Body of a hot-swap tray for a 2.5-inch drive, in a bay 77 mm wide at 16 mm pitch. x runs right from the middle, y back from the face, z up from mid-height.

- Drive: 69.85 wide, y 16.45 to 116.9, base at z 7.2. Shoulder screws (4.2 × 1.3, head 5.5 × 0.6) at y 26.3 and 102.9, z 4.2; 40 N insertion; no clamping of this piece.
- Linings: 0.4 steel left, 0.3 right. Their 2.4 wide tabs fold outside at y 23.3, 35.4, 62.7, 70.7, 98 (left) and 20.7, 102.9 (right). Leaf springs, 4 wide, lie under the left tabs.
- Lever: 2.4 thick, from x −21; 2.44 pin at x 31, y 7; hub 8.8 high; opens 60°.
- Button: 8.6 × 10.6 at x −28.3.
- Light guide: 33.7 × 10.6 × 1.2, front at y 9.4.
- Catch: x −30.7 to −17.5, y 4.1 to 9.3, 5 high; slides 1.85 to the left against a coil spring, 2.6 in diameter, at y 8.
- Flat cable: 4 × 0.15, glued along the left rail's inside at z −2.3 to 1.7; turns inward at the rail's tip, y 118.3.
- Shield: 0.1 steel, x −34.6 to 32.5, clipped on from behind.
- Air: 0.5 l/s.
- UL 94 V-0; four mould slides; 500,000 a year.

Everything locates on this piece, so bezel and rails are one injection moulding in PC-ABS V0. The mould parts along the rails. Four slides form the face, the room behind it and the rails' outsides, and the rails' inner faces and the deep pockets have 0.5° of draft.

The left rail is 2.6 mm thick because 0.8 mm pockets for the leaf springs are sunk in it; the right is 1.95. At each screw a flat seat leaves 1.2 mm of wall, 0.1 mm less than the shoulder, so that the screw clamps steel only. A wall of 1.3 mm, equal to the shoulder, has no clearance: moulded 0.05 mm too thick, it is clamped under the head. The front holes are round and the rear ones slotted by 0.5 mm each way.

Two lugs of 5.1 mm radius hold the pin, and a slanted shoulder beside them stops the lever at 60°. The button block flares 0.8 mm to the left to limit play in the bay's mouth. Slits beside the light guide's four snap windows let the wall spring. A duct 23.4 mm wide with a flared mouth carries the air, and six small barbs hold the shield.

The part in CadQuery (millimetres):

```python
"""Frame."""

from math import cos, radians, sin
import cadquery as cq

drive_w, drive_l, drive_play = 69.85, 100.45, 0.3
drive_end, drive_base = 116.9, 7.2
screw_ys = (drive_end - 90.6, drive_end - 14)
screw_z = drive_base - 3
shoulder_d, shoulder_l = 4.2, 1.3
shoulder_play, rear_float = 0.1, 0.5                     # in the rails' holes; the rear ones are slots, longer by so much each way
half_w, half_h, bezel_d, step_y = 37.7, 7.5, 12.2, 10.4
edge = 0.9
draft_angle = 0.5
play = 0.2
click, slide_play = 0.15, 0.1                            # a barb passes its edge by so much; play at each side of a slider
block_x, bay_y, bay_r = -21.9, 2.9, 1.4                  # button block, and the lever's bay beside it
flare, flare_y = 0.8, 4                                  # the block flares to the left in the bay's mouth, which keeps the heel on the right wall
dent_xs, dent_ys, dent_deep = (-36.5, -35.4), (4.5, 8), 0.4
seat_z, seat_y = 6.7, 3.8                                # seat of the shield
room_xs, room_y, room_z = (-33.5, 0.6), 4, 5.5           # room for latch and lamps
coring_ys, coring_zs, coring_deep = (2, 6, 11), (3.2, 6), 2.8            # pockets in its thick left wall
duct_xs, duct_z, mouth_flare = (1.6, 25), 5.7, 0.8       # air duct behind the lever's waist
duct_ribs, duct_rib_t, duct_rib_y = 2, 1, 6.5
pivot_x, pivot_y, lug_r, swing = 31, 7, 5.1, 60
lug_z, hub_room_x, hub_room_y = 4.6, 26, 10.1            # room between the lugs
bore_d, pin_play, pin_grip = 2.5, 0.06, 0.03             # pivot pin
pin_head_d = 4
pin_head_h = 0.5
gusset_y, gusset_r = 13.6, 4.5
barb_w, barb_h = 1.4, 0.35                               # barbs in the shield's windows
rail_l, rail_z, left_t = 119, 7.2, 2.6
tip_y, tip_z, tip_t, tip_ramp = 107.5, 3.5, 1.4, 5       # the left tip is thinned for the cable's turn
lane_z, lane_deep = 1.9, 0.3                             # the cable's lane, below the parting line
bevel, bevel_ys, scoop_deep = 1.3, (11, 18.5), 2.6
left_scoop, right_scoop = (31, 41, 44.5, 47), (31, 45, 88, 97.5)
recess_l, recess_z = 7.8, 1.3                            # for the screws' heads
head_play = 0.1                                          # the wall under a head is so much thinner than the shoulder is long
pocket_deep = 0.8                                        # for leaves and tabs
lever_x = -21
lever_t = 2.4
hook_z = 3.25
hook_xs = (8.3, 10.5)
tooth_xs = (-19.8, -18.2)
tooth_window = 5.6
ring_x = -9.7
button_x = -28.3
button_w = 8.6
button_h = 10.6
button_r = 0.7
button_gap = 0.35
ear_w = 0.7
ear_z = 4.1
cheek_w = 1.3
spring_x, spring_y, spring_groove = -28.8, 8, 0.3        # seats of the catch's spring
catch_coil = (0.25, 2.6, 5, 6)
guide_y = 9.4
guide_t = 1.2
pipe_d = 1.8
pipe_offset = 2.7
mid_pipe_d = 2.4
snap_xs = (-27.3, -11.35)
snap_w = 3
slit_w, slit_pitch, slit_y = 1, 6.4, 5                   # slits make a spring of the wall round each barb
locator_x, locator_z, locator_w, locator_h = -0.9, 4.65, 2.4, 1.2        # blue pipes above and below the lever's waist
shield_xs = (-34.6, 32.5)
fingers, finger_pitch, finger_w, end_finger_w = 12, 5.15, 3.3, 2.8       # and one at each end
window_ys = (10.8, 14.8)
strip_t = 0.4
tab_w, tab_z, tab_top, tab_slot = 2.4, -3.4, 0.3, 0.6
liner_t = 0.3
liner_ys = (19, 107.5)
leaf_t = 0.1
side_t = 0.08
leaf_w = 4
leaf_slide = 1.3
ledge_h = 0.2                                            # a tab over a sliding foot is folded onto a ledge
bow_ys = (49.7, 85)
bow_half = 11.2
bow_foot = 3
side_ys = (3.6, 4.8, 13.8, 21.8, 24.5)
pin_d = bore_d - pin_play
spring_wall = room_xs[0] - spring_groove
block_left = -half_w - flare
left_in = left_t - half_w
right_in = left_in + strip_t + drive_w + drive_play + liner_t
floor_x = half_w - pocket_deep
back = lever_t - pivot_y                                 # the lever's back, from the pivot
shield_x = sum(shield_xs) / 2
finger_xs = [shield_x + (k - (fingers - 1) / 2) * finger_pitch for k in range(fingers)]
slot_xs = list(zip([shield_xs[0] + end_finger_w] + [x + finger_w / 2 for x in finger_xs],
                   [x - finger_w / 2 for x in finger_xs] + [shield_xs[1] - end_finger_w]))
barb_xs, barb_y = [sum(xs) / 2 for xs in slot_xs[2::4]], window_ys[0] + click
pipe_at = [(ring_x + i * pipe_offset, k * pipe_offset) for i in (-1, 1) for k in (-1, 1)]
bow_ends = -bow_half - bow_foot - leaf_slide, bow_half + bow_foot        # the front foot slides under its tab
tab_ys = [side_ys[-1] - tab_w / 2] + [y + end + k * tab_w / 2 for y in bow_ys for end, k in zip(bow_ends, (1, -1))]
tab_gaps = [side_t] + [ledge_h, leaf_t] * len(bow_ys)
liner_tab_ys = liner_ys[0] + tab_w / 2 + 0.5, screw_ys[1]
liner_x = right_in - liner_t / 2


def to_front(y):
    """Workplane (x, z) that looks to the front."""
    return cq.Workplane("XZ", origin=(0, y, 0))


def to_rear(y):
    """Workplane (x, -z) that looks to the rear."""
    return cq.Workplane(cq.Plane((0, y, 0), (1, 0, 0), (0, 1, 0)))


def slab(xs, ys, zs):
    """A box between two x, two y and two z."""
    middle = tuple(sum(v) / 2 for v in (xs, ys, zs))
    return cq.Workplane("XY", origin=middle).box(*(abs(b - a) for a, b in (xs, ys, zs)))


def pocket(plane, xs, h, deep):
    """A drafted rectangular pocket that runs from a workplane along its normal."""
    return plane.center(sum(xs) / 2, 0).rect(xs[1] - xs[0], h).extrude(deep, taper=draft_angle)


def about(middle, size):
    return middle - size / 2, middle + size / 2


def opened(x, y):
    """Where a point of the lever, given from its pivot, lies when the lever is wide open."""
    a = radians(swing)
    return pivot_x + x * cos(a) - y * sin(a), pivot_y + x * sin(a) + y * cos(a)


def rail(side, upper, lower, scoop):
    """One rail. Its inner face, a row of (x, y), is drafted up and down from the parting line."""
    blade = cq.Workplane()
    for inside, way in ((upper, 1), (lower, -1)):
        plan = [(side * (half_w + 1), inside[0][1]), *inside, (side * (half_w + 1), inside[-1][1])]
        half = (
            cq.Workplane(cq.Plane((0, 0, lane_z), (1, 0, 0), (0, 0, way)))
            .polyline([(x, way * y) for x, y in plan][::-side * way]).close()
            .extrude(2 * rail_z, taper=draft_angle)
        )
        blade = half if way == 1 else blade.union(half)
    outline = (                                                          # narrowed tip, and the scoop in the upper edge
        cq.Workplane("YZ")
        .polyline([(bezel_d, -rail_z), (tip_y, -rail_z), (rail_l, -tip_z), (rail_l, tip_z), (tip_y, rail_z),
                   *zip(scoop[::-1], (rail_z, rail_z - scoop_deep, rail_z - scoop_deep, rail_z)), (bezel_d, rail_z)])
        .close()
        .extrude(half_w, both=True)
    )
    return blade.intersect(outline)


def pipe_sections(y, gap=0):
    """The light pipes from the front: four for the ring, one for the status light, two for the locator."""
    return (
        to_front(y)
        .pushPoints(pipe_at).circle(pipe_d / 2 + gap)
        .pushPoints([(ring_x, 0)]).circle(mid_pipe_d / 2 + gap)
        .pushPoints([(locator_x, locator_z), (locator_x, -locator_z)])
        .rect(locator_w + 2 * gap, locator_h + 2 * gap)
    )


def shoulder_holes(x):
    """A rail's holes from the side (y, z). The front one places the drive; the slot takes up shrinkage, heat and the drive's tolerance."""
    hole_d = shoulder_d + shoulder_play
    return (
        cq.Workplane("YZ", origin=(x, 0, 0))
        .pushPoints([(screw_ys[0], screw_z)]).circle(hole_d / 2)
        .pushPoints([(screw_ys[1], screw_z)]).slot2D(hole_d + 2 * rear_float, hole_d)
    )


gusset_x = shield_xs[1] + play
drive_front = drive_end - drive_l

# Bezel: button block, lever bay, round lugs, the shoulder for the lever's heel, and the right rail's gusset
heel = [opened(s, back) for s in (0, (half_w - pivot_x + back * sin(radians(swing))) / cos(radians(swing)))]
lug = cq.Workplane("XY", origin=(pivot_x, pivot_y, 0)).circle(lug_r).extrude(half_h, both=True)
frame = (
    cq.Workplane("XY")
    .polyline([(gusset_x, gusset_y), (gusset_x, bezel_d), (-half_w, bezel_d), (-half_w, step_y), (block_left, flare_y), (block_left, 0),
               (block_x, 0), (block_x, bay_y - bay_r)])
    .radiusArc((block_x + bay_r, bay_y), bay_r)
    .polyline([(pivot_x, bay_y), *heel, (half_w, drive_front), (liner_x - play, drive_front)], includeCurrent=True)
    .radiusArc((gusset_x, gusset_y), gusset_r)
    .close()
    .extrude(half_h, both=True)
    .union(lug)
)
frame = frame.faces("<Y").edges("|X").chamfer(edge)
frame = frame.faces("<X").edges().filter(lambda e: e.Center().y < edge).fillet(edge - play)
frame = frame.cut(slab(dent_xs, dent_ys, (half_h - dent_deep, half_h)))
for zs in ((rail_z, half_h), (-half_h, -rail_z)):        # steps down to the rails, behind the bezel and round the lugs
    frame = frame.cut(slab((gusset_x, half_w), (bay_y, step_y), zs).cut(lug))
    frame = frame.cut(slab((-half_w, half_w), (step_y, step_y + bezel_d), zs))
inside = [(left_in, 0), (left_in, tip_y + 1), (tip_t - half_w, tip_y + tip_ramp), (tip_t - half_w, rail_l + 1)]
frame = frame.union(rail(-1, inside, [(x - lane_deep, y) for x, y in inside], left_scoop))
frame = frame.union(rail(1, *[[(right_in, 0), (right_in, rail_l + 1)]] * 2, right_scoop))

# Seats and barbs for the shield, above and below
for k in (1, -1):
    frame = frame.cut(slab((shield_xs[0] - play, gusset_x), (seat_y, bezel_d + 1), (k * seat_z, k * half_h)))
    for x in barb_xs:
        frame = frame.union(
            cq.Workplane("YZ", origin=(x, 0, 0))
            .polyline([(barb_y, k * seat_z), (bezel_d, k * seat_z), (barb_y + barb_h, k * (seat_z + barb_h)),
                       (barb_y, k * (seat_z + barb_h))])
            .close()
            .extrude(barb_w / 2, both=True)
        )

# Room for latch and lamps, with the openings for button, tooth and light pipes
frame = frame.cut(pocket(to_front(bezel_d), room_xs, 2 * room_z, bezel_d - room_y))
frame = frame.cut(pocket(to_front(bezel_d), (spring_wall, spring_x), catch_coil[1] + play,
                         bezel_d - spring_y + (catch_coil[1] + play) / 2))
button_hole = (
    cq.Sketch()
    .rect(button_w + 2 * slide_play, button_h + 2 * slide_play)
    .vertices().fillet(button_r + slide_play)
    .reset()
)
frame = frame.cut(to_front(room_y).center(button_x, 0).placeSketch(button_hole).extrude(room_y, taper=draft_angle))
frame = frame.newObject(frame.faces("<Y").val().innerWires()).edges().chamfer(button_gap - slide_play)
frame = frame.union(                                     # the button's ears run between the left wall and two cheeks
    to_rear(room_y)
    .pushPoints([(button_x + button_w / 2 + ear_w + slide_play + cheek_w / 2, k * (ear_z + room_z + play) / 2) for k in (1, -1)])
    .rect(cheek_w, room_z + play - ear_z)
    .extrude(guide_y - play - room_y, taper=draft_angle)
)
frame = frame.cut(slab((lever_x - 2 * play, tooth_xs[1] + 3 * play), (bay_y - bay_r, room_y), about(0, tooth_window)))
frame = frame.cut(pipe_sections(room_y, slide_play + 0.05).extrude(room_y - bay_y))
for x in snap_xs:
    frame = frame.cut(slab(about(x, snap_w + 2 * play), (guide_y - play, guide_y + guide_t + slide_play), (-half_h, half_h)))
    for slit_x in about(x, slit_pitch):
        frame = frame.cut(slab(about(slit_x, slit_w), (slit_y, bezel_d), (-half_h, half_h)))
for ys, z, h in [(coring_ys[1:], 0, leaf_w + 2 * play)] + [(coring_ys[::2], k * sum(coring_zs) / 2, coring_zs[1] - coring_zs[0]) for k in (1, -1)]:
    frame = frame.cut(pocket(cq.Workplane("YZ", origin=(block_left, 0, z)), ys, h, flare + coring_deep))

# Air duct with a flared mouth and ribs set back, and the room for the lever's hub and hook
duct_w = duct_xs[1] - duct_xs[0]
frame = frame.cut(pocket(to_rear(bay_y), duct_xs, 2 * duct_z, bezel_d - bay_y))
frame = (
    frame.edges("|X")
    .filter(lambda e: abs(e.Length() - duct_w) + abs(e.Center().y - bay_y) < 0.01)
    .chamfer(mouth_flare)
)
frame = frame.union(
    to_front(bezel_d)
    .center(sum(duct_xs) / 2, 0)
    .rarray(duct_w / (duct_ribs + 1), 1, duct_ribs, 1)
    .rect(duct_rib_t, 2 * (duct_z + play))
    .extrude(bezel_d - duct_rib_y, taper=draft_angle)
)
frame = frame.cut(pocket(to_rear(0), (hub_room_x, half_w + 1), 2 * lug_z, hub_room_y))
post = hook_xs[0] - 1.5 * play
frame = frame.cut(
    cq.Workplane("XY")
    .polyline([(pivot_x, pivot_y), (half_w + 1, pivot_y), (half_w + 1, pivot_y + hook_xs[1]), (pivot_x, pivot_y + hook_xs[1]),
               opened(post, 4), opened(post, 0)])
    .close()
    .extrude(hook_z + play, both=True)
)
frame = (
    frame.copyWorkplane(cq.Workplane("XY", origin=(0, 0, half_h)))
    .pushPoints([(pivot_x, pivot_y)])
    .cboreHole(pin_d - pin_grip, pin_head_d + play, half_h - seat_z + pin_head_h)
)

# Outside the rails: screw seats, pockets for the side springs, slots for the tabs
for side, inside, tabs in ((-1, left_in, zip(tab_ys, tab_gaps)), (1, right_in, [(y, 0) for y in liner_tab_ys])):
    frame = frame.cut(                                   # bevel at the rail's root
        cq.Workplane("XY")
        .box(bevel, bevel_ys[1] - bevel_ys[0], bevel)
        .rotate((0, 0, 0), (0, 1, 0), 45)
        .translate((side * half_w, sum(bevel_ys) / 2, half_h))
    )
    for y in screw_ys:
        frame = frame.cut(slab((inside + side * (shoulder_l - head_play), side * half_w), about(y, recess_l), (recess_z, rail_z)))
    frame = frame.cut(shoulder_holes(inside).extrude(left_t, both=True))
    for y, gap in tabs:
        floor = floor_x + ledge_h * (gap == ledge_h)
        frame = frame.cut(slab((side * floor, side * half_w), about(y, tab_w + 2 * play), (tab_z, tab_top + play)))
        frame = frame.cut(slab((side * (half_w - left_t), side * half_w), about(y, tab_w + 2 * play), about(tab_z, tab_slot)))
for ys in [(y + bow_ends[0] - leaf_slide, y + bow_ends[1] + play) for y in bow_ys] + [(side_ys[0] - leaf_slide, side_ys[-1] + play)]:
    frame = frame.cut(slab((block_left, -floor_x), ys, about(0, leaf_w + 2 * play)))

result = frame
```
